At the centre of a welding positioner's table, this piece joins the table's top plate to the drive gear below. The gear's upper face is the datum, and the top plate's underside lies 60.3 mm above it. The spindle's head, 159.8 mm across and 22 mm thick, stands on the gear and must be clamped there. The gear has six M20 threads on a 204 mm circle. Two 16 mm dowels stand 20 mm proud on the same circle, midway between bolts. The drive turns the table with 9.5 kN m, and 14 kN m at peak, and a load on the tilted table adds up to 13 kN m of bending and 19 kN of pull. Ribs are welded to the rim and T-slot channels butt against it, so a larger rim shortens the slots. The table has a 50.8 mm centre hole. Its top plate is 15.9 mm thick and has a 34 mm hole over each of the gear's threads, through which the bolts go in and in which their 20 mm high heads stand. Forty a year.

The hub fills the 60.3 mm between gear and table, and its bolts also have to clamp the spindle. A 160 mm recess takes the head. It is 21.96 mm deep, 0.04 mm less than the head's thickness, so tightening the bolts nips the head against the gear.

Bending puts about 4 × 13 / (6 × 0.204) = 42 kN on the worst M20 bolt, and the pull adds 3 kN. The torque goes through the two dowels, 46.6 kN each, or about 146 MPa on the walls of their holes. At peak it is 14 / 0.204 = 68.6 kN each and about 214 MPa, still under the 265 MPa or so at which S355 bar this thick yields.

The rim is 264 mm across. That leaves 13.5 mm outside the bolt heads' recesses, and a larger one would only cost slot length.

It is turned from S355 bar, which welds well to the table. The seat, recess and dowel holes are finished after welding, because the heat would pull them out of true.

The part in CadQuery (millimetres):

```python
"""Table hub."""

import cadquery as cq

P16 = 15.88
CLEAR = {5: 5.5, 6: 6.6, 8: 9, 10: 11, 12: 13.5, 16: 17.5, 20: 22}
LEAD_IN = 1
FACE = 203  # tilt axis to table face
SPINDLE_HEAD = 160
SPINDLE_HEAD_T = 22
GEAR_Z, GEAR_T = 77, 49.8
SLOTS = 6
CENTRE_D = 50.8
TABLE_HUB_D = 264
TABLE_BOLT_R = 102

TABLE_UNDER = FACE - P16
GEAR_TOP = GEAR_Z + GEAR_T
TABLE_HUB_T = TABLE_UNDER - GEAR_TOP

DOWEL_D = 16
DOWEL_DEEP = 26
DOWEL_WAY = DOWEL_D + 0.03
HEAD_NIP = 0.04


def table_hub_blank():
    """The turned piece; its free edges are chamfered."""
    floor = SPINDLE_HEAD_T - HEAD_NIP
    outer, recess, bore = TABLE_HUB_D / 2, SPINDLE_HEAD / 2, CENTRE_D / 2
    return (
        cq.Workplane("XZ")
        .polyline([
            (outer - LEAD_IN, 0),
            (outer, LEAD_IN),
            (outer, TABLE_HUB_T - LEAD_IN),
            (outer - LEAD_IN, TABLE_HUB_T),
            (bore + LEAD_IN, TABLE_HUB_T),
            (bore, TABLE_HUB_T - LEAD_IN),
            (bore, floor + LEAD_IN),
            (bore + LEAD_IN, floor),
            (recess, floor),
            (recess, LEAD_IN),
            (recess + LEAD_IN, 0),
        ])
        .close()
        .revolve(360, (0, 0, 0), (0, 1, 0))
    )


def make_table_hub():
    """Its six bolts clamp the spindle's head between it and the gear."""
    return (
        table_hub_blank()
        .copyWorkplane(cq.Workplane("XY"))
        .polarArray(TABLE_BOLT_R, 180 / SLOTS, 360, 2)
        .circle(DOWEL_WAY / 2)
        .cutBlind(DOWEL_DEEP)
        .copyWorkplane(cq.Workplane("XY", origin=(0, 0, TABLE_HUB_T)))
        .polarArray(TABLE_BOLT_R, 0, 360, SLOTS)
        .cboreHole(CLEAR[20], 2 * 16.5, 6)
    )


result = make_table_hub()
```
